Please design the nut that holds the crank on a hand coffee mill. It is the topmost thing on the axis and in full view, so it should look finished. The owner removes it by hand for cleaning.

Datum: top of the crank's hub, which is forged, 11 mm across at mid-height, with a flat top about 8 mm across.
- Below it, the spindle's square ends at -1 mm.
- An M4 stud has its thread from -0.3 to +6 mm.
- The hub's height varies by ±0.5 mm, so the stud can stand that much higher or lower.
- A latch beside the hub, when swung out, rises about 1 mm above the datum at 6 mm from the axis.

The nut must always clamp the hub, never the end of the thread. It carries no drive torque. Dry indoor air, no contact with coffee. 50,000 a year.

Clamping the hub at every height is the main point. If the thread ran right to the nut's face, it could jam on the run-out at the stud's lower end before it reached a thin hub. So the mouth is countersunk, 5.6 mm wide and 0.8 mm deep. That leaves 6 - 0.8 = 5.2 mm of engaged thread. Inside, the thread runs on to 8.8 mm, so a stud standing 0.5 mm high does not bottom.

The foot is 11.2 mm across, which covers the hub's round top and still passes the raised latch. Above it the body narrows to an 8.5 mm waist, then spreads to a 13.8 mm brim for the fingers and closes in a point at 14.5 mm.

It is all round work from bar, so I turn it in free-cutting 11SMnPb30 and blacken it. There are no flats: it is tightened by hand.

CAD program (OpenSCAD, mm):

```openscad
// Cap nut.

$fn = 96;

HUB_Z = 147;
HUB_H = 7;
STUD_M = 4;
STUD_PITCH = 0.7;
SPINDLE_TOP = 160;
CAP_Z = HUB_Z + HUB_H;
CAP_H = 14.5;
CAP_FOOT_D = 11.2;
CAP_FOOT_H = 0.8;
CAP_WAIST_D = 8.5;
CAP_BRIM_D = 13.8;
CAP_BRIM_Z = 10;
CAP_LAND = 0.4;
CAP_THREAD = SPINDLE_TOP - CAP_Z + 4 * STUD_PITCH;  // the tap's lead ends beyond the stud
CAP_HOLE = CAP_THREAD + 2 * STUD_PITCH;
CAP_SINK = 0.8;  // its countersunk mouth clears the end of the stud's thread, so that the foot clamps the hub

// Hollow arc from a through b to c, with its centre on the +x side.
function waist_arc(a, b, c, steps = $fn / 4) =
    let (
        u = b - a,
        v = c - a,
        m = a + [v.y * (u * u) - u.y * (v * v), u.x * (v * v) - v.x * (u * u)] / (2 * cross(u, v)),
        r = norm(a - m),
        from = atan2(m.y - a.y, m.x - a.x),
        to = atan2(m.y - c.y, m.x - c.x)
    )
    [for (i = [0 : steps])
        let (t = from + (to - from) * i / steps)
        m - r * [cos(t), sin(t)]];

// From the foot to the point.
function cap_outline() =
    let (foot = CAP_FOOT_D / 2, brim = CAP_BRIM_D / 2)
    concat(
        [[foot, 0]],
        waist_arc([foot, CAP_FOOT_H], [CAP_WAIST_D / 2, CAP_BRIM_Z / 2], [foot, CAP_BRIM_Z - 1]),
        [
            [brim, CAP_BRIM_Z - CAP_LAND / 2],
            [brim, CAP_BRIM_Z + CAP_LAND / 2],
            [0, CAP_H]
        ]
    );

core = (STUD_M - STUD_PITCH) / 2;

module cap() {
    rotate_extrude()
        polygon(concat(
            cap_outline(),
            [
                [0, CAP_HOLE + core * tan(20)],
                [core, CAP_HOLE],
                [core, CAP_THREAD],
                [STUD_M / 2, CAP_THREAD],
                [STUD_M / 2, CAP_SINK],
                [STUD_M / 2 + CAP_SINK, 0]
            ]
        ));
}

cap();
```
